Shape the floating cup that carries a finger unit under the back of a person's head. 20 a year. Datum: the centre, at the tops of four overload stops, 10 mm across, at (±28, ±24).

Unloaded, the cup's underside hangs at z = 15 and may sink to 0. It moves inside an oval well, 189 × 91 mm with 38.5 mm corners, whose rim is at z = 31. Two hardened 8 mm rods at x = ±72 guide it; they are fast in the cup and end at z = 43, under an M4 screw and washer. Springs 25 mm across round the rods push at z = 31.

The finger unit's frame rests at z = 39, on 2.9 mm tapping screws from below at (−18, ±32.5) and (25, 32.5). Its rubber boot, about 155 × 75, comes up through the top. Two 8 mm drain pipes at (±15, 19.5) and a motor lead at (−62, −22) go down. Four bushes in the frame's sides, at (±47, ±35) and z = 53, have 15 mm flanges that end at y = ±36; the cup keeps them in, clear of the 8 mm racks that slide through them. Stay below z = 75. Load 150 N; warm water.

The cup joins guides, springs, screw posts and a fitted opening in one thin shell. At 20 a year that is a part to sinter in nylon, with only the rods' sockets reamed afterward. Both are reamed in one jig, since rods that aren't parallel would drag.

The oval is 184 × 86 mm, which leaves 2.5 mm all round in the well, and 52 mm high. Walls are 3.5 mm, floor and deck 3. The deck's opening follows the boot, so that water runs off outside it.

Each spring stands in a 27 mm pocket. The rod's socket hangs in the middle of that pocket and goes on above it: 17 mm of grip at 7.93 mm, a press fit on the 8 mm rod.

Three posts carry the frame, each tied to the wall by a rib, with the screw heads sunk from below. The floor has 8.6 mm holes for the drain pipes and an 8 mm hole for the lead.

The model, in CadQuery:

```python
"""Rear cup. Its deck closes round the boot of the finger unit. Heights here are the brief's plus 685."""

import math
import cadquery as cq

carrier_x = 47
wall_out = 35
frame_top, frame_screws = 14, [(-18, 32.5), (-18, -32.5), (25, 32.5)]
hand_cover_rows = [(-77, 21, 3, 12), (-72, 31, 10, 16), (-64, 37, 18, 18), (-49, 37.6, 27, 19), (-27, 37.6, 34, 19), (0, 37.6, 36, 19), (27, 37.6, 35, 19), (49, 37.6, 29, 19), (64, 37, 19, 18), (72, 31, 10, 16), (77, 21, 3, 12)]
boot_rim = -10
boot_drains = [(-15, 19.5), (15, 19.5)]
boot_drain_d = (5.5, 8)
rear_travel = 15
rear_row_z = 738
rear_cup_zs = (700, 752)
rear_deck_t = 3
guide_x = 72
guide_length = 100
guide_zs = (628, 695)
guide_leg_d = 20
guide_top = guide_zs[0] + guide_length
guide_socket = 7.93
guide_socket_z = guide_zs[1] + rear_travel + 1
spring_top = 716
rear_lead_at = (-62, -22)
rear_spring = {"outer": 25}


def hand_cover_section(x, w, top, r):
    """One section of the hand cover, its top pointing down into the cup."""
    plane = cq.Plane(origin=(x, 0, rear_row_z), xDir=(0, 0, -1), normal=(1, 0, 0))
    crown = r * (1 - math.sqrt(0.5))
    return (
        cq.Workplane(plane)
        .moveTo(-30, -w)
        .lineTo(top - r, -w)
        .threePointArc((top - crown, -w + crown), (top, -w + r))
        .lineTo(top, w - r)
        .threePointArc((top - crown, w - crown), (top - r, w))
        .lineTo(-30, w)
        .close()
        .val()
    )


low, high = rear_cup_zs
floor = cq.Workplane("XY", origin=(0, 0, low))

cup = (
    floor.box(184, 86, high - low, centered=(True, True, False))
    .edges("|Z").fillet(36)
    .faces(">Z").edges().fillet(2)
)
cavity = (
    cq.Workplane("XY", origin=(0, 0, low + 3))
    .box(177, 79, high - rear_deck_t - low - 3, centered=(True, True, False))
    .edges("|Z").fillet(32.5)
)
cup = cup.cut(cavity)

hand_cover = cq.Workplane(obj=cq.Solid.makeLoft([hand_cover_section(*row) for row in hand_cover_rows]))
deck_opening = hand_cover.intersect(
    cq.Workplane("XY", origin=(0, 0, rear_row_z - boot_rim - 1)).box(200, 100, 20, centered=(True, True, False))
)
cup = cup.cut(deck_opening)

post_height = rear_row_z - frame_top - low
for x, y in frame_screws:
    wall_y = math.copysign(41, y)
    cup = (
        cup.union(floor.moveTo(x, y).circle((9.4 if y > 0 else 7.6) / 2).extrude(post_height))
        .union(floor.moveTo(x, (y + wall_y) / 2).rect(7, abs(wall_y - y)).extrude(post_height))
        .cut(floor.moveTo(x, y).circle(3.2 / 2).extrude(30))
        .cut(floor.moveTo(x, y).circle(6 / 2).extrude(post_height - 2.5))
    )

guides = [(-guide_x, 0), (guide_x, 0)]
sockets = cq.Workplane("XY", origin=(0, 0, guide_socket_z)).pushPoints(guides)
cup = (
    cup.union(floor.pushPoints(guides).circle((rear_spring["outer"] + 9) / 2).extrude(spring_top + 4 - low))
    .cut(floor.pushPoints(guides).circle((rear_spring["outer"] + 2) / 2).extrude(spring_top - low))
    .union(sockets.circle(guide_leg_d / 2).extrude(guide_top - guide_socket_z))
    .cut(sockets.circle(guide_socket / 2).extrude(guide_top - guide_socket_z))
)

# these ribs keep the racks' bushes in
ribs = (
    floor.rarray(2 * (carrier_x + 6.1), wall_out + 1.4 + 41, 2, 2)
    .rect(3, 41 - (wall_out + 1.4))
    .extrude(rear_row_z + 4 - low)
)
cup = cup.union(ribs)

cup = (
    cup.cut(floor.pushPoints([(0, 20), rear_lead_at]).circle(8 / 2).extrude(3))
    .cut(floor.pushPoints(boot_drains).circle((boot_drain_d[1] + 0.6) / 2).extrude(3))
)

result = cup
```
